This cover closes the belt drive on one side of a welding robot's forearm against spatter, dust and splashes (IP54). From the wrist's bend axis, x to the rear and z up, the forearm's flat rim is 8 mm wide, can have 14 mm bosses along its inside, tapped M4, wherever screws suit, and follows a 58 mm radius round the axis and then the corners (250, 24), (492, 24), (552, −44), (642, −44), (642, 96), (560, 160) and (288, 160), rounded by 60, 40, 40, 24, 40, 50 and 70 mm. Above the squeezed gasket a 46 mm pulley stands 11.4 mm high at the axis and the 28 mm hub of another 17.4 mm high at (382, 95), and the yearly need is 400.

Hot spatter rules out a thin plastic lid, and the 700 mm long outline has to stay flat on its gasket. A sand casting in A356 with a 4.5 mm roof and thicker sides does both, milled on the joint face and painted.

The cover is 20 mm high near the wrist, where the forearm should be slim, and steps up to 28 mm between 240 and 280 mm. Inside, that leaves about 4 mm over the first pulley and 6 mm over the second.

A 7 mm skirt stiffens the edge. Above it the sides lean in by 15 mm, so the pattern draws easily. Eleven M4 screws hold the cover: three round the nose and eight along the rest. Each stands in a solid boss, with its head sunk so that 8 mm of metal lies under it.

CAD program (CadQuery, mm):

```python
"""Far cover."""

import math
import cadquery as cq

DRAFT = 1.5
STOCK = 3
CLEAR = {3: 3.4, 4: 4.5, 5: 5.5, 6: 6.6, 8: 9, 10: 11, 12: 13.5}
SINK = {3: 6.5, 4: 8, 5: 10, 6: 11, 8: 15, 10: 18, 12: 20}
TIP_R = 58
FORK_SLOPE = 18
FORE_BELLY, FORE_BACK, FORE_HEEL, FORE_REAR = 24, 160, -44, 642
FORE_CORNERS = [(250, FORE_BELLY, 60), (492, FORE_BELLY, 40), (552, FORE_HEEL, 40), (FORE_REAR, FORE_HEEL, 24), (FORE_REAR, 96, 40), (560, FORE_BACK, 50), (288, FORE_BACK, 70)]
COVER_SCREWS = [(144, -4), (294, FORE_BELLY + 7), (433, FORE_BELLY + 7), (635, 20), (596, 123), (447, 153), (287, 149), (124, 96)]
COVER_SKIRT, COVER_HEIGHT, COVER_STEP, COVER_BEVEL, COVER_WALL = 7, (20, 28), (240, 280), 15, 4.5


def polar(r, angle, centre=(0, 0)):
    return centre[0] + r * math.cos(math.radians(angle)), centre[1] + r * math.sin(math.radians(angle))


def ring(d, angles, centre=(0, 0)):
    return [polar(d / 2, a, centre) for a in angles]


def tangent(centre, r, to, side):
    """Where the line from the point to touches the circle: side 1 lies anticlockwise from the point."""
    angle = math.degrees(math.atan2(to[1] - centre[1], to[0] - centre[0]) + side * math.acos(r / math.dist(centre, to)))
    return polar(r, angle, centre)


def lobe(plane, centre, r, points):
    """A wire through corners (x, y, radius), anticlockwise, which a circle closes between the last and the first."""
    first, last = tangent(centre, r, points[0][:2], -1), tangent(centre, r, points[-1][:2], 1)
    a, b = (math.degrees(math.atan2(p[1] - centre[1], p[0] - centre[0])) for p in (last, first))
    path = [cq.Vector(*p[:2]) for p in (first, *points, last)]
    wire = plane.moveTo(*first)
    for before, corner, after, p in zip(path, path[1:], path[2:], points):
        back, on = (before - corner).normalized(), (after - corner).normalized()
        reach = p[2] / math.tan(back.getAngle(on) / 2)
        start, end = corner + back * reach, corner + on * reach
        wire = wire.lineTo(start.x, start.y).tangentArcPoint((end.x, end.y), relative=False)
    return wire.lineTo(*last).threePointArc(polar(r, a + (b - a) % 360 / 2, centre), first).close()


COVER_SPOTS = ring(2 * TIP_R - 14, [FORK_SLOPE + a for a in (90, 180, 270)]) + COVER_SCREWS
COVER_FIELD = ((FORE_REAR - TIP_R) / 2, (FORE_BACK - TIP_R) / 2), (FORE_REAR + TIP_R + 30, FORE_BACK + TIP_R + 30)


def forearm_side(level, by):
    """The side of the forearm at y = level, drawn in by that much."""
    return lobe(cq.Workplane("XZ", origin=(0, level, 0)), (0, 0), TIP_R, FORE_CORNERS).offset2D(-by).val()


def cover_shell(wall=0):
    """The outside of the cover, on its joint face at y = 0; with wall, the room in it."""
    low, high = (h - wall for h in COVER_HEIGHT)
    levels = ((-STOCK - wall / 4, 0), (COVER_SKIRT - wall / 2, 0.4), (high, COVER_BEVEL - wall / 2))
    step = (
        cq.Workplane("XY", origin=(0, 0, -100))
        .polyline([(-100, low), (COVER_STEP[0] + wall / 4, low), (COVER_STEP[1] + wall / 4 + 5, high + 1), (-100, high + 1)])
        .close()
        .extrude(300)
    )
    shell = cq.Solid.makeLoft([forearm_side(y, by + wall * 1.5 + 0.01) for y, by in levels], True)
    return cq.Workplane(obj=shell).cut(step)


def cover_casting():
    posts = (
        cq.Workplane("XZ", origin=(0, COVER_HEIGHT[1], 0))
        .pushPoints(COVER_SPOTS)
        .circle(17 / 2)
        .extrude(COVER_HEIGHT[1] + STOCK + 2, taper=DRAFT)
    )
    room = (
        cover_shell(COVER_WALL)
        .edges()
        .filter(lambda edge: edge.BoundingBox().ymin > COVER_SKIRT + 3)
        .fillet(4)
        .cut(posts)
    )
    return cover_shell().cut(room)


# Joint face
cover = (
    cover_casting()
    .copyWorkplane(cq.Workplane("XZ"))
    .moveTo(*COVER_FIELD[0])
    .rect(*COVER_FIELD[1])
    .cutBlind(2 * STOCK)
)

# Counterbores, then screw holes
seats = cq.Workplane("XZ", origin=(0, COVER_SKIRT + 1, 0))
cover = (
    cover.copyWorkplane(seats)
    .pushPoints(COVER_SPOTS)
    .circle(SINK[4] / 2)
    .cutBlind(-COVER_HEIGHT[1])
    .copyWorkplane(seats)
    .pushPoints(COVER_SPOTS)
    .circle(CLEAR[4] / 2)
    .cutBlind(COVER_SKIRT + 1.1)
)

result = cover
```
